This part bolts a 200 W servo motor to its machine and carries the front bearing. Sizes are from the mounting face and the shaft's axis.
- Machine: 60 mm square face, four M5 screws on a 70 mm circle at 45°, pilot 50 h7 standing 3 mm forward. Heads and key need room behind the flange.
- Oil seal: 37 mm outside, 7 wide, its back 4.3 mm behind the face.
- Bearing: 35 × 11 mm, front face at 7.3 mm. Its outer ring must slide. A wave washer (34.6 × 29 mm, 1.7 high) pushes it rearward with 60 N.
- Stator: joint face at 17.5 mm; a spigot of 51.97 mm enters 2.5 mm and must be in line with the bearing. A steel ring, 55.9 to 57.1 mm across, presses on the joint face.
- Four M3 tie screws on a 62.4 mm circle, the first at 58° from the horizontal, counter-clockwise as seen from the stator, and then every 90°, enter 9.3 mm.
- Loads: 431 N across the bearing, 1.9 N m of torque.
- 100,000 a year; low mass matters.

Low mass and 100,000 a year point to die-cast A380. Casting alone can't hold the fits, so the pilot, seal bore, bearing seat, joint face and spigot recess are turned from 0.4 mm of stock.

The seat is 35.01 mm, which lets the outer ring slide. At 431 N over 9.5 mm of seat the pressure is only 1.3 MPa, so a 3 mm boss wall is enough. A web with a 26 mm bore separates seal and washer and gives each a face to rest on.

A pocket between boss and outer wall saves metal, and eight ribs tie the two together. The boss ends 0.3 mm below the joint face, so the stator can't rest on it before the steel ring seats.

Behind the 7 mm flange the corners are recessed by 10.2 mm for the M5 heads. The M3 holes are blind and end about 4 mm short of the mounting face, so nothing leaks through them.

The part in CadQuery (millimetres):

```python
"""Front bracket."""

import math
import cadquery as cq


def tan(degrees):
    return math.tan(math.radians(degrees))


FRAME, RECESS, RECESS_R, EDGE_R = 60, 10.2, 5, 0.8
FRONT_L = 17.5
FRONT_DRAFT = 1.2
CORE_DRAFT = 3
STOCK = 0.4
CAST_R = 0.8
LEAD_IN = 0.4
SCREW_CIRCLE, COVER_SCREW_ANGLE = 62.4, 32
TIE_ANGLE = 90 - COVER_SCREW_ANGLE
M3 = 3
M3_DRILL = 2.5
DRILL_POINT = 118
FLANGE_T, FLANGE_R, BOLT_CIRCLE, BOLT_HOLE = 7, 4, 70, 5.8
PILOT_D, PILOT_H = 49.99, 3
SEAL_D = 37
SEAL_FLOOR_AT = 4.3
FRONT_BEARING = 15, 21.4, 22, 35, 11  # 6202: bore, inner ring, outer ring's bore, outside, width
WAVE_AT = 5.6
SEAT_PLAY = 0.01  # H6 seats for the outer rings
SPIGOT_D = 52
RECESS_DEPTH = 3
WEB_BORE, FRONT_BOSS_D, BOSS_RELIEF, POCKET_FLOOR_AT = 26, 41, 0.3, 5
RIBS, RIB_T, RIB_TOP_AT = 8, 2, 13.5
TIE_THREAD, TIE_DRILLED = 10.5, 12.5


def half_section(*points):
    """A section through the axis, from (radius, z) points."""
    return cq.Workplane("XZ").polyline(points).close()


def frame_outline(inset=0):
    """The body's section: a square whose corners are recessed for the key of the mounting screws."""
    across = FRAME - 2 * inset
    inner = FRAME / 2 - RECESS + 1
    return (
        cq.Sketch()
        .rect(across, across - 2 * RECESS)
        .rect(across - 2 * RECESS, across)
        .clean()
        .vertices(">X or <X or >Y or <Y")
        .fillet(EDGE_R - inset)
        .reset()
        .vertices(cq.selectors.BoxSelector((-inner, -inner, -1), (inner, inner, 1)))
        .fillet(RECESS_R + inset)
        .reset()
    )


def blind_hole(thread, drill, thread_depth, drill_depth):
    """A tapped blind hole that runs down from z = 0."""
    tip = drill_depth + drill / 2 / tan(DRILL_POINT / 2)
    return half_section((0, 0), (thread / 2, 0), (thread / 2, -thread_depth), (drill / 2, -thread_depth),
                        (drill / 2, -drill_depth), (0, -tip)).revolve()


def front_casting():
    """The front bracket as it leaves the die, parted at the flange face."""
    top, nose, lean = FRONT_L + STOCK, -PILOT_H - STOCK, tan(CORE_DRAFT)
    seal, seat, web = SEAL_D / 2 - STOCK, FRONT_BEARING[3] / 2 - STOCK, WEB_BORE / 2 - STOCK
    seal_floor, seat_floor = SEAL_FLOOR_AT - STOCK, WAVE_AT + STOCK

    outer, inner, slope = SPIGOT_D / 2 - STOCK, FRONT_BOSS_D / 2, (top - POCKET_FLOOR_AT) * lean
    section = (
        cq.Sketch()
        .polygon([(inner, top), (inner + slope, POCKET_FLOOR_AT), (outer - slope, POCKET_FLOOR_AT),
                  (outer, top), (inner, top)])
        .vertices("<Y")
        .fillet(CAST_R)
        .reset()
    )
    ribs = (
        cq.Workplane("XY", origin=(0, 0, POCKET_FLOOR_AT))
        .polarArray((inner + outer) / 2, 0, 360, RIBS)
        .rect(2 * (outer - inner), RIB_T + 2 * (RIB_TOP_AT - POCKET_FLOOR_AT) * lean)
        .extrude(RIB_TOP_AT - POCKET_FLOOR_AT, taper=CORE_DRAFT)
    )
    pocket = cq.Workplane("XZ").placeSketch(section).revolve().cut(ribs)

    flange = (
        cq.Workplane("XY", origin=(0, 0, -STOCK))
        .placeSketch(cq.Sketch().rect(FRAME, FRAME).vertices().fillet(FLANGE_R).reset())
        .extrude(FLANGE_T + STOCK, taper=FRONT_DRAFT)
    )
    body = (
        cq.Workplane("XY", origin=(0, 0, FLANGE_T))
        .placeSketch(frame_outline((FLANGE_T + STOCK) * tan(FRONT_DRAFT)))
        .extrude(top - FLANGE_T, taper=FRONT_DRAFT)
    )
    pilot = half_section((0, nose), (PILOT_D / 2 + STOCK, nose),
                         (PILOT_D / 2 + STOCK + PILOT_H * lean, -STOCK), (0, -STOCK)).revolve()
    core = half_section((0, nose), (seal, nose), (seal - (seal_floor - nose) * lean, seal_floor), (web, seal_floor),
                        (web - (seat_floor - seal_floor) * lean, seat_floor),
                        (seat - (top - seat_floor) * lean, seat_floor), (seat, top), (0, top)).revolve()
    return flange.union(body).union(pilot).cut(core).cut(pocket)


seal, seat, web = SEAL_D / 2, (FRONT_BEARING[3] + SEAT_PLAY) / 2, WEB_BORE / 2
pilot, recess, boss_end = PILOT_D / 2, SPIGOT_D / 2, FRONT_L - BOSS_RELIEF
pocket, beyond = (FRONT_BOSS_D + SPIGOT_D) / 4, FRONT_L + 1

# flange face, pilot, seal bore, bearing seat and the recess for the stator's spigot
turning = half_section(
    (0, -PILOT_H - 1), (FRAME, -PILOT_H - 1), (FRAME, 0), (pilot, 0), (pilot, LEAD_IN - PILOT_H), (pilot - LEAD_IN, -PILOT_H),
    (seal + LEAD_IN, -PILOT_H), (seal, LEAD_IN - PILOT_H), (seal, SEAL_FLOOR_AT), (web, SEAL_FLOOR_AT), (web, WAVE_AT),
    (seat, WAVE_AT), (seat, boss_end - LEAD_IN), (seat + LEAD_IN, boss_end), (pocket, boss_end),
    (pocket, FRONT_L - RECESS_DEPTH), (recess, FRONT_L - RECESS_DEPTH), (recess, FRONT_L - LEAD_IN),
    (recess + LEAD_IN, FRONT_L), (FRAME, FRONT_L), (FRAME, beyond), (0, beyond)).revolve()
tie_hole = blind_hole(M3, M3_DRILL, TIE_THREAD, TIE_DRILLED).val()

result = (
    front_casting()
    .cut(turning)
    .faces(">Z")
    .workplane(origin=(0, 0, FRONT_L))
    .polarArray(BOLT_CIRCLE / 2, 45, 360, 4)
    .hole(BOLT_HOLE)
    .polarArray(SCREW_CIRCLE / 2, TIE_ANGLE, 360, 4)
    .cutEach(lambda loc: tie_hole.moved(loc), True)
)
```
